Two million times a year, a soft filter disc, 4 mm across and 1 mm thick, has to be held in the neck of a small polypropylene vessel so that no liquid slips round its edge. Heights count from the ledge under the disc, which is flat from 3.3 to 3.9 mm in diameter. The pocket is 3.9 mm wide up to 0.75 mm; a 45° step then opens it to 4.2 mm at 0.9 mm, and the bore widens to 4.24 mm at 3.0 mm, where a funnel begins. That bore is held to ±0.036 mm. Below the disc 6.6 mm² is open to flow. In the centrifuge up to 25 N pushes down on this part and the disc together, and the sample, in water, buffer or ethanol, runs over both.

Glue would touch the sample, so the part holds itself by a press fit. It is a ring of 4.3 mm outside diameter, 0.1 mm over the bore at its foot and 0.06 mm at the top. With ring and bore both at their loose limits, 0.03 mm remains at the foot and none at the top.

A 0.2 mm chamfer lands on the 45° step and stops the end face at 0.75 mm, squeezing the disc's edge by 0.25 mm. The flat left on that face runs from 3.3 to 3.9 mm, right above the ledge. The 2.9 mm bore passes 6.6 mm², as much as is open below. At 2.25 mm high the ring ends level with the funnel's foot.

It is injection moulded in medical polypropylene, the vessel's own material. All four edges have the same chamfer, so a feeder may deliver it either way up. The outside is straight for grip; only the bore has draft.

CAD program (CadQuery, mm):

```python
"""Retaining ring.

It is drawn from its lower end face, which sits 0.75 mm above the ledge under the disc.
SEAT_Z, RING_Z and THROAT_Z count from the tip of the vessel's outlet, 3.6 mm below that ledge.
"""

import math
import cadquery as cq

DRAFT = math.tan(math.radians(0.6))
THROAT_Z = 6.6
SEAT_D, SEAT_Z = 3.9, 3.6  # the disc's pocket, with a flat ledge under the ring
DISC_T = 1.0
RING_D, RING_BORE, PINCH = 4.3, 2.9, 0.25
RING_CHAMFER = (RING_D - SEAT_D) / 2  # on all four edges, so that the ring goes in either way up
RING_Z = SEAT_Z + DISC_T - PINCH
RING_H = THROAT_Z - RING_Z

section = (
    cq.Sketch()
    .polygon(
        [
            (RING_BORE / 2, 0),
            (RING_D / 2, 0),
            (RING_D / 2, RING_H),
            (RING_BORE / 2 + DRAFT * RING_H, RING_H),
            (RING_BORE / 2, 0),
        ]
    )
    .vertices()
    .chamfer(RING_CHAMFER)
    .reset()
)

ring = cq.Workplane("XZ").placeSketch(section).revolve(360, (0, 0, 0), (0, 1, 0))

result = ring
```
